- The driven half of a slip clutch in a robot's elbow. It must let go at 1.4 N m and, once slipped, not fully re-engage before a whole turn.
- Datum: the worm wheel's middle plane.
- Pinion: a knurled sleeve of 9.02 mm to press onto; its teeth begin at +7.8 mm.
- Wheel: turns on this part with a 12 mm bore, chamfered 0.6 mm at its front edge, from −7.2 to +5.4 mm. A thrust washer of 0.8 mm lies behind it.
- Balls: four of 4 mm in the wheel, 90° apart, at radii 11.1, 13.7, 12.4 and 15 mm, counted anticlockwise as seen from the pinion's teeth. Each presses forward with 15.3 N; the wheel must not be pushed off.
- A fixed cheek stands at −10.1 mm.
- Greased, friction about 0.12.
- Yearly need: 2.

Sleeve and disc are one turned piece, so the ball track runs true to the wheel. The steel is 16MnCr5: only the ball face is case-hardened, then ground together with the sleeve, and the bore stays soft for its press on the knurl.

The detents are plain 3 mm holes through a 2.2 mm disc. Under a 4 mm ball that edge makes a contact angle of 48.6°. With friction, 15.3 N × 52.2 mm of summed radii × 1.45/0.83 gives the 1.4 N m. Each ball has its hole on its own circle, so all four drop in together only once a turn.

The disc's 17.5 mm radius leaves 1 mm outside the outermost hole. A 0.6 mm radius joins it to the sleeve, because a sharp corner beside a hardened face could crack.

The sleeve measures 11.94 mm for a running fit. Behind the washer, a groove of 11.5 x 1.1 mm takes a circlip against the balls' 61 N. That rises to 83 N when they slip out of their holes, for their springs are then squeezed by 2.58 mm instead of 1.9; the circlip holds this easily too.

The part in build123d (millimetres):

```python
"""J3 hub. A sleeve with the hardened detent disc; pressed on the pinion's knurl."""

from math import cos, radians, sin
from build123d import *

CHEEK_IN = -10.1
CHEEK_OUT = 15
SLEEVE_D = 9
PINION_FROM = 7.8
J3_CLUTCH = dict(circles=(11.1, 13.7, 12.4, 15), ball=4, mouth=3, wire=0.6, outer=3.8, coils=5, fitted=5.8, free=7.7)  # 15.3 N a ball: 1.4 N m, 13 at J3, 28 to 33 N upward at the probe; set by screws
J3_FACE, J3_BOSS, J3_DISC_R, J3_JOURNAL = 5.6, (18.5, -7.2), 17.5, 12  # the hub's detent face; radius and back of the wheel's boss
J3_WASHER = (17, 0.8)
J3_ROOT = 0.6  # the radius under the hardened face, and the wheel's lead-in that clears it
CIRCLIP_GROOVE = (11.5, 1.1)
PUSH_FIT = 0.03
ADD = Mode.ADD
CUT = Mode.SUBTRACT
UP = (Align.CENTER, Align.CENTER, Align.MIN)
Z = Vector(0, 0, 1)


def polar(r, angle):
    return r * cos(radians(angle)), r * sin(radians(angle))


def frame(origin, z=Z, x=None):
    return Plane(origin=origin, z_dir=z, x_dir=x).location


def rod(d, start, end, mode=ADD):
    way = Vector(end) - Vector(start)
    with Locations(frame(start, way)):
        Cylinder(d / 2, way.length, align=UP, mode=mode)


def bore(d, start, end):
    rod(d, start, end, CUT)


def outline(*corners, mode=ADD):
    """A closed outline in the open sketch; a third number rounds that corner."""
    face = Face(Wire.make_polygon([c[:2] for c in corners]))
    for x, y, radius in (c for c in corners if len(c) == 3):
        face = face.fillet_2d(radius, [face.vertices().sort_by_distance((x, y, 0))[0]])
    add(face if face.normal_at().Z > 0 else -face, mode=mode)


def lathe(*corners):
    """An outline of (radius, z), revolved about z."""
    with BuildPart() as turned:
        with BuildSketch(Plane.XZ):
            outline(*corners)
        revolve(axis=Axis.Z)
    return turned.part


def tube(outer, inner, low, high):
    return lathe((inner / 2, low), (outer / 2, low), (outer / 2, high), (inner / 2, high))


def sink(d, depth, *places):
    """A plain hole down -z of each place; a negative depth goes up."""
    with Locations(*places):
        bore(d, (0, 0, 0), (0, 0, -depth))


def turned_pin(corners):
    return lathe((0, corners[0][1]), *corners, (0, corners[-1][1]))


J3_SPOTS = [polar(r, 90 * k) for k, r in enumerate(J3_CLUTCH["circles"])]
J3_CLIP_Z = J3_BOSS[1] - J3_WASHER[1]
PINION_ENDS = (CHEEK_IN + 0.2, CHEEK_OUT - 0.2)


def j3_hub_outline():
    """(radius, z) from the sleeve's end."""
    r = (J3_JOURNAL - 2 * PUSH_FIT) / 2
    return [(r - 0.2, PINION_ENDS[0]), (r, PINION_ENDS[0] + 0.2), (r, J3_FACE, J3_ROOT), (J3_DISC_R, J3_FACE), (J3_DISC_R, PINION_FROM)]


with BuildPart() as hub:
    add(turned_pin(j3_hub_outline()))
    Hole(SLEEVE_D / 2)
    add(tube(J3_JOURNAL + 1, CIRCLIP_GROOVE[0], J3_CLIP_Z - CIRCLIP_GROOVE[1], J3_CLIP_Z), mode=CUT)
    sink(J3_CLUTCH["mouth"], J3_FACE - PINION_FROM, *[(x, y, J3_FACE) for x, y in J3_SPOTS])

result = hub.part
```
